For PCR work our mini centrifuge needs a rotor that takes two strips of eight 0.2 mL tubes, one on each side of the axis. The tubes are 9.0 mm apart and take 6.2 mm holes. They must slope outward, so that drops collect at the tips. A filled strip weighs about 3.5 g, with its mass some 20 mm from the axis, and the rotor runs at 5,000 rpm.

Take heights from the top of the drive hub's collar. A rubber bush, bonded into the rotor, joins rotor and hub: it tapers from 8.3 mm across at 0 to 8.02 mm at 13, and the rotor itself must stay off the collar. The hub's pin pushes air ahead of it into the bush. Overhead, the lid's inside is a dome of 69.5 mm radius, centred 31.5 mm below the datum.

The rotor is washed, meets 70% ethanol and works at 4 to 45 °C. Plan for 30,000 a year.

Two straight strips suggest a straight rotor: a floor 21 mm wide and 73 mm long, with a wing rising along each side. Each wing has eight 6.2 mm holes at 9.0 mm pitch. The wings rise at 48°, so the tubes lean 48° from upright with their tips outward.

At speed a strip pulls with 0.0035 × 0.020 × 524² = 19 N, about 5 mm below the row of holes. Even if all of that bent the wing across the holes, where 1.5 mm of wall is left under the lead-ins, it would be 19 × 5 / (23.4 × 1.5² / 6) = 11 MPa, so the wings need no ribs.

The lead-ins flare at 55°, more than the tubes' lean. Each mould half can therefore form the side of the holes that faces it, and no slides are needed.

The central boss starts 0.3 mm above the collar, so only the bush touches it. A shoulder stops the bush at 13 mm, and a pocket above it takes the air.

PA6 with 30% glass is stiff and stands washing. It is injection moulded through a gate on the axis, so that both wings and both ends fill alike and the rotor stays balanced.

CAD program (CadQuery, mm):

```python
"""Strip rotor."""

from math import radians, tan
import cadquery as cq

ROTOR_GATE = 2.5
GATE_MARK = 0.5
DRILL_POINT = 118
LEAD_IN = 0.5
ROTOR_WALL = 2
BOWL_Z = 13
STOCK_R, STOCK_TOP, BUSH_D, BUSH_L = 7, 16.5, 8.4, 13
BUSH_PROUD = 0.3
STRIP_PITCH, STRIP_HOLE, STRIP_HOLE_X = 9, 6.2, 6.7  # PCR strips, pitch 9
STRIP_L, STRIP_FLOOR, STRIP_Z, STRIP_WING, STRIP_ANGLE = 73, 21, 8.5, 12, 48


def spun(*corners):
    """An outline of (radius, height), revolved about Z."""
    return cq.Workplane("XZ").polyline(corners).close().revolve(360, (0, 0), (0, 1))


def gate_mark(gate):
    """The dimple that is left of a direct gate, under the origin."""
    r = (gate + GATE_MARK) / 2
    return spun((0, 1), (r, 1), (r, 0), (0, -r / tan(radians(DRILL_POINT / 2))))


def stock():
    """The central boss."""
    return (
        spun((0, BUSH_PROUD), (STOCK_R - 0.12, BUSH_PROUD), (STOCK_R, BOWL_Z - ROTOR_WALL), (STOCK_R - 0.2, STOCK_TOP), (0, STOCK_TOP))
        .edges(">Z")
        .fillet(1)
        .cut(gate_mark(ROTOR_GATE).translate((0, 0, STOCK_TOP)))
    )


def bush_seat():
    """The bush goes in up to the shoulder; the pocket above it takes the air that the pin pushes in."""
    return spun((0, 0), (BUSH_D / 2, 0), (BUSH_D / 2 - 0.14, BUSH_L), (BUSH_D / 2 - 1.1, BUSH_L), (BUSH_D / 2 - 1.2, STOCK_TOP - ROTOR_WALL), (0, STOCK_TOP - ROTOR_WALL))


def tube_hole(d, flare=45):
    """Through a rotor's wall, whose top is the origin."""
    return spun((0, 1), (d / 2 + (LEAD_IN + 1) * tan(radians(flare)), 1), (d / 2, -LEAD_IN), (d / 2, -ROTOR_WALL - 1), (0, -ROTOR_WALL - 1))


def make_strip_rotor():
    hole = tube_hole(STRIP_HOLE, STRIP_ANGLE + 7).val()
    holes = (
        cq.Workplane(origin=(STRIP_HOLE_X, 0, ROTOR_WALL))
        .rarray(1, STRIP_PITCH, 1, 8)
        .eachpoint(lambda loc: hole.moved(loc))
    )
    wing = (
        cq.Workplane()
        .box(STRIP_WING, STRIP_L, ROTOR_WALL, centered=(False, True, False))
        .edges("|Z")
        .edges(">X")
        .fillet(4)
        .cut(holes)
        .rotate((0, 0, 0), (0, 1, 0), -STRIP_ANGLE)
        .translate((STRIP_FLOOR / 2, 0, STRIP_Z))
    )
    return (
        cq.Workplane(origin=(0, 0, STRIP_Z))
        .box(STRIP_FLOOR, STRIP_L, ROTOR_WALL, centered=(True, True, False))
        .union(wing)
        .union(wing.rotate((0, 0, 0), (0, 0, 1), 180))
        .union(stock())
        .cut(bush_seat())
    )


result = make_strip_rotor()
```
